On a table positioner, a bush with a height-adjustable pin must be carried at the left side of a long arm, 16 mm high, and be free to be reset along it. The arm has a T-slot at mid-height: mouth 6.2 mm, lips 3 mm thick, with M5 slot nuts. From the arm's front end and left face, the pin's axis lies 14 mm back and 20 mm out. The bush is 13 mm in diameter and pressed in from below, with a flange underneath; a 16 mm washer and a lock nut bear on top. A cap is glued to this part's front end; its two pegs, 3.8 mm in diameter and 4 mm long, sit at mid-height, 15 and 25 mm out from the arm's left face. The pin's tip takes 10 N upward and 50 N along the arm. Build five a year.

Once tight, the screws hold the pin's load by friction, but while they are loose the slot nuts alone would let this part tilt on the arm, and it could be clamped askew. A tongue along its full length, 6.12 mm wide and 1.8 mm high, keys into the slot with 0.08 mm of play and keeps it parallel.

I saw it from 6061-T6 flat bar and mill it to 29 x 16 mm, 90 mm long, the same height as the arm so that both run flush. Two M5 countersunk screws pass right through its width, 9 and 46 mm from the rear end. Their heads lie 1.5 mm below the outer face, out of the way of hands and sheet. The tongue is cleared round them.

The bush's hole is reamed to 13 H7, 14 mm from the front end and 9 mm from the outer face, which leaves a 2.5 mm wall. Two small holes in the front end locate a cap. The finish is anodised.

The model, in FreeCAD:

```python
"""Pin holder. The origin is the middle of the bar's rear end, without the tongue; x points to the front end, y to the arm and z up."""

import FreeCAD as App
import Part
from FreeCAD import Vector

ARM_W = 29
ARM_H = 16
ARM_R = 1
HOLDER_L = 90
ARM_SLOT_W = 6.2
TONGUE_H, TONGUE_PLAY = 1.8, 0.08  # the holder's tongue in that slot
ARM_LINE_IN = 9  # the pin's axis, from the outer face
ARM_PEG_D = 4
ARM_PEG_PITCH = 10
ARM_PEG_HOLE = 5
ARM_SINK_D = 10
HOLDER_SCREWS = (9, 46)  # from the holder's rear end
HOLDER_SINK_D, HOLDER_SINK = 12, 1.5  # their heads lie so far under the face
ARM_LINE = ARM_LINE_IN - ARM_W / 2
ARM_PEGS = [ARM_LINE + s * ARM_PEG_PITCH / 2 for s in (-1, 1)]
PIN_IN = 14  # from the holder's front end
BUSH_D = 13
EDGE = 0.5
LEAD_IN = 0.3
CLEAR = {4: 4.5, 5: 5.5, 6: 6.6, 8: 8.4}
SUNK_HEAD = {4: (8.96, 2.5), 5: (11.2, 3)}  # ISO 10642: diameter, key
HOLDER_BORE = HOLDER_SINK - (HOLDER_SINK_D - SUNK_HEAD[5][0]) / 2  # depth at which the holder's countersinks begin
UP = Vector(0, 0, 1)
RIGHT = Vector(1, 0, 0)
REAR = Vector(0, 1, 0)


def arm_bar(length):
    bar = Part.makeBox(length, ARM_W, ARM_H, Vector(0, -ARM_W / 2, -ARM_H / 2))
    bar = bar.makeFillet(ARM_R, [e for e in bar.Edges if e.BoundBox.XLength > length / 2])
    point = 0.3 * ARM_PEG_D
    for y in ARM_PEGS:
        bottom = length - ARM_PEG_HOLE
        bar = bar.cut(Part.makeCylinder(ARM_PEG_D / 2, ARM_PEG_HOLE, Vector(bottom, y, 0), RIGHT))
        bar = bar.cut(Part.makeCone(0, ARM_PEG_D / 2, point, Vector(bottom - point, y, 0), RIGHT))  # the drill's point
    return bar


def holder_tongue():
    y0, y1 = ARM_W / 2, ARM_W / 2 + TONGUE_H
    z = (ARM_SLOT_W - TONGUE_PLAY) / 2
    profile = Part.makePolygon([
        Vector(0, y0, -z),
        Vector(0, y1 - LEAD_IN, -z),
        Vector(0, y1, -z + LEAD_IN),
        Vector(0, y1, z - LEAD_IN),
        Vector(0, y1 - LEAD_IN, z),
        Vector(0, y0, z),
        Vector(0, y0, -z),
    ])
    tongue = Part.Face(profile).extrude(RIGHT * HOLDER_L)
    for x in HOLDER_SCREWS:
        at = Vector(x, y0, 0)
        clearance = Part.makeCylinder(ARM_SINK_D / 2, TONGUE_H, at, REAR)
        clearance.rotate(at, REAR, 90)  # keeps the cylinder's seam off the tongue
        tongue = tongue.cut(clearance)  # the tongue is cleared round the screws
    return tongue


def sunk_hole(at, direction, radius, sink_radius, depth):
    """A hole with a 90 degree countersink that begins at the given point."""
    hole = Part.makeCylinder(radius, depth, at, direction)
    return hole.fuse(Part.makeCone(sink_radius, radius, sink_radius - radius, at, direction))


holder = arm_bar(HOLDER_L).fuse(holder_tongue()).removeSplitter()

bush = Vector(HOLDER_L - PIN_IN, ARM_LINE, -ARM_H / 2)
holder = holder.cut(sunk_hole(bush, UP, BUSH_D / 2, BUSH_D / 2 + EDGE, ARM_H))  # reamed H7

for x in HOLDER_SCREWS:
    sink = Vector(x, HOLDER_BORE - ARM_W / 2, 0)
    holder = holder.cut(sunk_hole(sink, REAR, CLEAR[5] / 2, HOLDER_SINK_D / 2, ARM_W))
    holder = holder.cut(Part.makeCylinder(HOLDER_SINK_D / 2, HOLDER_BORE, Vector(x, -ARM_W / 2, 0), REAR))

result = holder.removeSplitter()
Part.show(result)
```
